The body of a desk lamp, which turns in a fixed collar and carries the electronics. Origin: collar axis, mid-length.

- Collar: bore 25 mm, 60 mm long.
- 478 mm between end plugs. Each plug has two ST2.2 screws, 7.2 mm either side and 5.4 mm below the axis.
- Control board, 21 × 1.2 mm, slides in lengthwise, top face on the axis.
- LED strip, 10 mm wide, faces down from 3.8 mm below the axis and sheds up to 3.5 W. A clear lens slides in beneath it.
- Colour LEDs on the board shine up through two snap-in covers, 192.4 mm long, centred 126.5 mm either side and leaning back 25°. Their light must not reach the white beam.
- Openings for a 15 × 9 mm socket bezel at the middle, facing up and centred 5.7 mm behind the axis, and a 26 × 7.5 mm key 193.5 mm to the right, in the front and centred 2.6 mm above the axis.
- Wires and a 9 mm encoder need room at the ends.
- 50,000 a year.

Nearly every neighbour runs lengthwise, so one extruded section in 6063-T6 does most of the work. It is sawn, milled and hard anodised.

The outside is 24.6 mm, which leaves 0.4 mm in the collar for the extrusion's tolerance. The wall is 1.3 mm. A 1.2 mm web crosses the tube: the LED strip lies under it, heat spreads from it into the wall, and it blocks the coloured light, except at its end notches. Rails above it hold the board with 0.2 mm of play over and under.

Below, a 10.4 mm channel widens to a 12.4 mm mouth, with side grooves for the lens. The screw ports are 1.8 mm holes, open to the channel by 1 mm slits, so the die needs no thin cores for them.

Milling opens two 193 mm bays with flat lands, over ribs that the covers snap under. The middle 60 mm keeps its round back except at the socket. Notches 15 mm deep in the web's ends make room for wires and encoder. Left open, these two openings of 15 × 10 mm would let coloured light down into the lens, which the brief forbids. The LED strip, 460 mm long, covers the inner 6 mm of each. A block of self-adhesive black foam, 10 mm long, 11 mm wide and 7 mm high, closes the channel under the other 9 mm. It is stuck on the lens, with 1 mm of it under the strip's end, before the end plug goes on. The lens's inner face is 11.1 mm below the axis, so the foam's top is at 4.1 mm. The strip's underside, at 4.6 mm, presses it down by 0.5 mm, and the encoder, which reaches down to 4.5 mm, by 0.4 mm. The wires pass above it, so it needs no cut-outs.

The part in CadQuery (millimetres):

```python
"""Tube."""

import cadquery as cq

FROM_BASE = (True, True, False)
WIDTH, END_L = 498, 10
TUBE_L = WIDTH - 2 * END_L
COLLAR_BORE, TUBE_PLAY, TUBE_WALL = 25, 0.4, 1.3
TUBE_R = (COLLAR_BORE - TUBE_PLAY) / 2
TUBE_IN = TUBE_R - TUBE_WALL
WEB_TOP, WEB_T = -2.6, 1.2
WEB_UNDER = WEB_TOP - WEB_T
RAIL_Y, RAIL_TOP, RAIL_PLAY = 9.6, 1.2, 0.2
CHANNEL_W, MOUTH_W = 10.4, 12.4
GROOVE_W, GROOVE_H, GROOVE_Z = 14.2, 1.2, -8.5
PORT_Y, PORT_Z, PORT_D, PORT_SLIT = 7.2, -5.4, 1.8, 1  # for ISO 1478 ST2.2 screws
NOTCH_L, NOTCH_W, NOTCH_R = 15, 10, 3  # room in the web for encoder and wires; black foam below keeps coloured light from the lens
COVER_L, COVER_X, COVER_LEAN, LAND_Z = 193, 126.5, 25, 7.5
CATCH_Y, CATCH_Z = 7.6, 6.7  # ribs that the covers snap under
BOARD_W = 21
BOARD_T = 1.2
KEY_X = 193.5
KEY_Z = 2.6
KEY_L = 26
KEY_W = 7.5
KEY_R = 1.35
KEY_PLAY = 0.15
SOCKET_Y = 5.7
BEZEL_L = 15
BEZEL_W = 9
BEZEL_R = 2.9
BEZEL_PLAY = 0.1
SOCKET_CUT = 2
KEY_CUT = 8
SIDES = (1, -1)


def tube_blank():
    """The full-length extrusion, before any cuts from the sides."""
    lean = cq.Location((0, 0, 0), (0, 0, 1), -COVER_LEAN)
    room = (
        cq.Sketch()
        .circle(TUBE_IN)
        .push([(0, WEB_TOP - TUBE_IN)])
        .rect(2 * TUBE_IN, 2 * TUBE_IN, mode="s")
        .reset()
        .push([(s * (RAIL_Y + 2), RAIL_TOP - 3) for s in SIDES])
        .rect(4, 6, mode="s")
        .reset()
        .push([lean * cq.Location((s * (CATCH_Y + 2), CATCH_Z + 2, 0)) for s in SIDES])
        .rect(4, 4, mode="s")
        .reset()
        .push([(0, -BOARD_T / 2)])
        .rect(BOARD_W + 3 * RAIL_PLAY, BOARD_T + 2 * RAIL_PLAY)
        .reset()
        .clean()
    )
    channel = (
        cq.Sketch()
        .push([(0, WEB_UNDER - TUBE_R / 2)])
        .rect(CHANNEL_W, TUBE_R)
        .reset()
        .push([(0, GROOVE_Z - TUBE_R / 2)])
        .rect(MOUTH_W, TUBE_R)
        .reset()
        .push([(0, GROOVE_Z)])
        .rect(GROOVE_W, GROOVE_H)
        .reset()
        .push([(0, PORT_Z)])
        .rect(2 * PORT_Y, PORT_SLIT)
        .reset()
        .push([(s * PORT_Y, PORT_Z) for s in SIDES])
        .circle(PORT_D / 2)
        .reset()
        .clean()
    )
    end = cq.Workplane("YZ", origin=(-TUBE_L / 2, 0, 0))
    return (
        end.circle(TUBE_R)
        .extrude(TUBE_L)
        .cut(end.placeSketch(room).extrude(TUBE_L, combine=False))
        .cut(end.placeSketch(channel).extrude(TUBE_L, combine=False))
    )


tube = tube_blank()

for s in SIDES:
    cover = (
        cq.Workplane("XY", origin=(s * COVER_X, 0, LAND_Z))
        .box(COVER_L, 2 * TUBE_R, TUBE_R, centered=FROM_BASE)
        .rotate((0, 0, 0), (1, 0, 0), -COVER_LEAN)
    )
    tube = tube.cut(cover)

socket = (
    cq.Workplane("XY", origin=(0, SOCKET_Y, SOCKET_CUT))
    .rect(BEZEL_L + 2 * BEZEL_PLAY, BEZEL_W + 2 * BEZEL_PLAY)
    .extrude(TUBE_R)
    .edges("|Z")
    .fillet(BEZEL_R + BEZEL_PLAY)
)
key = (
    cq.Workplane("XZ", origin=(KEY_X, -KEY_CUT, KEY_Z))
    .rect(KEY_L + 2 * KEY_PLAY, KEY_W + 2 * KEY_PLAY)
    .extrude(TUBE_R)
    .edges("|Y")
    .fillet(KEY_R + KEY_PLAY)
)
notches = (
    cq.Workplane("XY", origin=(0, 0, WEB_UNDER))
    .pushPoints([(s * TUBE_L / 2, 0) for s in SIDES])
    .rect(2 * NOTCH_L, NOTCH_W)
    .extrude(WEB_T)
    .edges("|Z")
    .fillet(NOTCH_R)
)

result = tube.cut(socket).cut(key).cut(notches)
```
